- Holds a breaker, a lamp holder and a terminal board at the right height behind the cover of a transformer box.
- Datum: the box floor, midway between four M4 tapped holes at x = ±62, y = ±25 mm; y runs along the box.
- All three devices sit 100.1 mm above the floor. That puts the breaker's toggle in its cover slot and the 35 mm bulb in a 38 mm hole.
- Each is fixed through two 4.5 mm holes: breaker at (20, ±38), lamp holder at (-24, ±25), terminal board at (42, -36) and (42, -12). The board may overhang.
- Room: y from -54 (transformer) to +71 (rim at the end wall), x to ±111. Four screw heads, 9.5 mm across and 5 mm high, stand on the floor at y = 50, x = -96.4, -71, 69.5 and 94.9.
- A hookstick's 100 N on the cover's rocker gives 100 × 58.4 / 30 = 195 N on the toggle, along y, 171 mm above the floor.
- 500 a year; dry, dusty, 40 °C hall.

The devices need a flat deck 100 mm up and the box offers only four floor holes, so this is a hat-shaped bracket: a deck, two legs and two outward feet. It is laser-cut from 1.52 mm S235, bent four times and zinc plated. At 500 a year, that avoids a press tool.

The legs stand parallel to the toggle's pull and are 88 mm long, so the pull loads them edge-on. At the floor the leg nearer the breaker takes 0.69 × 195 × 171 = 23,000 Nmm, or 23,000 / 1,960 = 12 MPa. The thin feet also bend at their screws, which is to be tested.

The feet reach to 70 mm from the middle, so the screw heads at 62 mm sit on flat metal, clear of the bends. Their holes are 5.5 mm for M4 screws. The bracket can therefore shift 0.75 mm each way to centre bulb and toggle in the cover's openings.

The deck has six 3.3 mm holes, into which 4.2 mm tapping screws cut their own threads, so no nuts are needed underneath.

CAD program (build123d, mm):

```python
"""Output bracket. z = 0 is the top of the deck; the box floor is at z = -100.1."""

from build123d import *

WALL = 1.9
LID = 1.52
M5 = 5.5
LENGTH = 552
DECK_Y, DECK_Z = 477, 102
DECK_FEET = [(x, y) for x in (-62, 62) for y in (-25, 25)]
BREAKER_X = 20
LAMP_X = -24
BREAKER_SCREWS, LAMP_SCREWS = [(0, -38), (0, 38)], [(0, -25), (0, 25)]
BOARD_Y = 453
BOARD_SCREWS = [(42, -12), (42, 12)]
DECK_SCREWS = [*[(BREAKER_X, y) for _, y in BREAKER_SCREWS], *[(LAMP_X, y) for _, y in LAMP_SCREWS], *[(x, BOARD_Y - DECK_Y + y) for x, y in BOARD_SCREWS]]


def bent(plane, points, t, radius=None):
    """Section of a bent strip: the points follow one face, and the metal lies to their left."""
    points = [Vector(p) for p in points]
    radii = radius if isinstance(radius, list) else [radius or t] * (len(points) - 2)
    lefts = [Vector(a.Y - b.Y, b.X - a.X).normalized() for a, b in zip(points, points[1:])]
    with BuildSketch(plane) as section:
        with BuildLine():
            for depth in (0, t):
                here = points[0] + lefts[0] * depth
                for corner, r, a, b in zip(points[1:], radii, lefts, lefts[1:]):
                    reach = r + t if a.cross(b).Z > 0 else -r
                    centre = corner + (a + b) * reach / (1 + a.dot(b))
                    arc = [centre + way * (depth - reach) for way in (a, (a + b).normalized(), b)]
                    Line(here, arc[0])
                    here = ThreePointArc(*arc) @ 1
                Line(here, points[-1] + lefts[-1] * depth)
            for end in (0, -1):
                Line(points[end], points[end] + lefts[end] * t)
        make_face()
    return section.sketch


def both_legs(leg):
    return [(-x, z) for x, z in reversed(leg)] + leg


def holes(places, d, plane=Plane.XY, depth=LENGTH):
    with Locations(plane), Locations(*places):
        Hole(d / 2, depth)


with BuildPart() as bracket:
    extrude(bent(Plane.XZ, both_legs([(52, -LID), (52, WALL - DECK_Z), (70, WALL - DECK_Z)]), LID), 44, both=True)
    holes(DECK_FEET, M5)
    holes(DECK_SCREWS, 3.3)

result = bracket.part
```
